This is the body of a drive box that hangs under a greenhouse carriage, between frame members 460 mm apart. Measure from its middle, its front face and the underside of its roof. Four M6 bolts come down through the roof at 180 mm each side, 20 and 415 mm behind the front. The whole box weighs up to 30 kg. A motor bed, 370 x 140 mm, is welded on the floor, centred 352 mm back. The floor's top lies 311 mm down. A flat back closes it at 440 mm.

The front cover stands on an edge 281 mm down. It hooks on two 6 mm pins, 18 mm behind the front and 44 mm down, and its latches pull on catches at 132 mm each side, each held by two 3 mm rivets, 12 mm apart and 17 mm below that edge. On the right side a 64 mm square air filter, centred 212 mm back and 137 mm down, passes through the wall. Spray may get in. 200 a year.

Floor, sides and front sill come from one blank of 1.5 mm stainless, so of the floor's four edges only the rear one needs a long seam. The shell is 392 mm wide, which leaves 34 mm to the frame on each side.

The sides end in 30 mm flanges turned inwards. They take the roof and pressed-in M6 nuts, so the hanging bolts need no second spanner. Each bolt carries about 74 N, 15 mm inside the wall: 1.1 N m. At a front bolt, only 17 mm from the flange's end, that spreads over some 37 mm of flange and gives about 80 MPa, well under the 200 MPa or so at which the sheet yields.

The sill is 32 mm high and is the edge the cover stands on. Its top is turned back 14 mm to stiffen it. That return stops short of both ends, so that the brake's punch can still reach in when the sides are folded last.

The filter's window is 70 mm square, 3 mm larger all round than the filter. A 10 mm hole in the floor drains the box.

The part in build123d (millimetres):

```python
"""Box shell. z = 0 is the underside of its floor, 312.7 mm below the underside of the roof; y runs back from the front face."""

import math
from build123d import *

CLINCH = {4: (5.4, 7.9, 2), 6: (8.7, 11, 4)}  # self-clinching nuts: hole, body, height
RIVET_HOLE = 3.2
TURRET_Z, TIP_REACH, EXTENSION = -68, 54, 50
PIPE_Z = TIP_REACH + EXTENSION - TURRET_Z
RAIL_Z = PIPE_Z + 1850
RAIL_D = 42
WHEEL_D = 80
AXLE_Z = RAIL_Z + (RAIL_D + WHEEL_D) / 2
BLOCK_H = 33.3
TUBE = 40
FRAME_TOP = AXLE_Z - BLOCK_H
FRONT = -865
REAR = 555
END_BARS, CROSS_BARS = (FRONT + TUBE / 2, REAR - TUBE / 2), (-450, -215)
CHAIN_PITCH = 12.7
TEETH = 15
AXLE_LINKS, DRIVE_LINKS, DRIVE_SLOPE = 204, 72, 48
WHEELBASE, DRIVE_CENTRES = [(links - TEETH) * CHAIN_PITCH / 2 for links in (AXLE_LINKS, DRIVE_LINKS)]
REDUCER_FOOT = 50
OUT_Z = AXLE_Z - DRIVE_CENTRES * math.sin(math.radians(DRIVE_SLOPE))
SLED_T = 6
BED_H = 21
BED_TOP = OUT_Z - REDUCER_FOOT - SLED_T
BOX_W, BOX_D, BOX_T, BOX_FLANGE, BOX_BOLT_X = 392, 440, 1.5, 30, 180
BOX_FLOOR = BED_TOP - BED_H - BOX_T
BOX_H = FRAME_TOP - BOX_T - BOX_FLOOR
BOX_BOLTS = [(side * BOX_BOLT_X, y - FRONT) for side in (-1, 1) for y in (END_BARS[0], CROSS_BARS[0])]
SILL_H = 32
SILL_RETURN = 14
DRAIN_D, DRAIN_AT = 10, (-65, 235)
COVER_LIFT = 8
COVER_H = BOX_H - SILL_H - COVER_LIFT - 1
HOOK_AT = (18, COVER_H - 35)
HOOK_PIN = 6
LATCH_X = 132
CATCH_RIVETS = 12
CATCH_DROP = 17
GEAR_H = 230
GEAR_Y = -562
GEAR_Z = BOX_FLOOR + SILL_H + 5 + GEAR_H / 2
AIR_FILTER = 64
AIR_FILTER_PLAY = 3
AIR_IN_UP = 24
AIR_DEPTH = 91
X, Y, Z = Vector(1, 0, 0), Vector(0, 1, 0), Vector(0, 0, 1)
SIDES = (-1, 1)
CUT = Mode.SUBTRACT


def block(xs, ys, zs, mode=Mode.ADD):
    """A box between two values on each axis; a single number is a width about zero."""
    spans = [s if isinstance(s, tuple) else (-s / 2, s / 2) for s in (xs, ys, zs)]
    with Locations(tuple((a + b) / 2 for a, b in spans)):
        Box(*(abs(b - a) for a, b in spans), mode=mode)


def drill(d, points, along, length):
    """Holes of that length, centred on the points."""
    with Locations(*[Plane(p, z_dir=along) for p in points]):
        Cylinder(d / 2, length, mode=CUT)


def folded(plane, t, width, *corners, radius=None):
    """Sheet along a middle line through the corners, centred on the plane; inside radii of one thickness, 1.5 in plate."""
    with BuildSketch(plane) as section:
        with BuildLine(mode=Mode.PRIVATE) as middle:
            FilletPolyline(*corners, radius=radius or (1.5 if t < 6 else 2) * t)
        beside = lambda curve, u, side: curve @ u + (curve % u).cross(Z) * side * t / 2
        with BuildLine():
            for edge in middle.edges():
                for side in SIDES:
                    if edge.geom_type == GeomType.LINE:
                        Line(beside(edge, 0, side), beside(edge, 1, side))
                    else:
                        ThreePointArc(*[beside(edge, u, side) for u in (0, 0.5, 1)])
            for end in (0, 1):
                Line(*[beside(middle.wire(), end, side) for side in SIDES])
        make_face()
    extrude(section.sketch, amount=width / 2, both=True)


t = BOX_T
x, top = (BOX_W - t) / 2, BOX_H - t / 2
lip, window = BOX_W / 2 - BOX_FLANGE, AIR_FILTER + 2 * AIR_FILTER_PLAY
with BuildPart() as shell:
    folded(Plane.XZ.offset(-BOX_D / 2 - t), t, BOX_D - 2 * t, (-lip, top), (-x, top), (-x, t / 2), (x, t / 2), (x, top), (lip, top))
    folded(Plane.YZ, t, BOX_W - 4 * t, (SILL_RETURN, SILL_H - t / 2), (t / 2, SILL_H - t / 2), (t / 2, t / 2), (SILL_RETURN, t / 2))
    for side in SIDES:  # the sill's return stops short of the brake's punch
        block((side * (x - 2 * SILL_H), side * (x - t)), (0, SILL_RETURN), (SILL_H - 2 * t, SILL_H), CUT)
    drill(CLINCH[6][0], [(*at, top) for at in BOX_BOLTS], Z, 2 * t)
    drill(DRAIN_D, [(*DRAIN_AT, 0)], Z, 3 * t)
    with BuildSketch(Plane.YZ.offset(x)), Locations((GEAR_Y - AIR_DEPTH - FRONT, GEAR_Z + AIR_IN_UP - BOX_FLOOR)):
        RectangleRounded(window, window, 5)  # the air filter passes through here
    extrude(amount=t, both=True, mode=CUT)
    drill(HOOK_PIN, [(side * x, HOOK_AT[0], SILL_H + HOOK_AT[1]) for side in SIDES], X, 3 * t)
    drill(RIVET_HOLE, [(i * LATCH_X + j * CATCH_RIVETS / 2, 0, SILL_H - CATCH_DROP) for i in SIDES for j in SIDES], Y, 3 * t)

result = shell.part
```
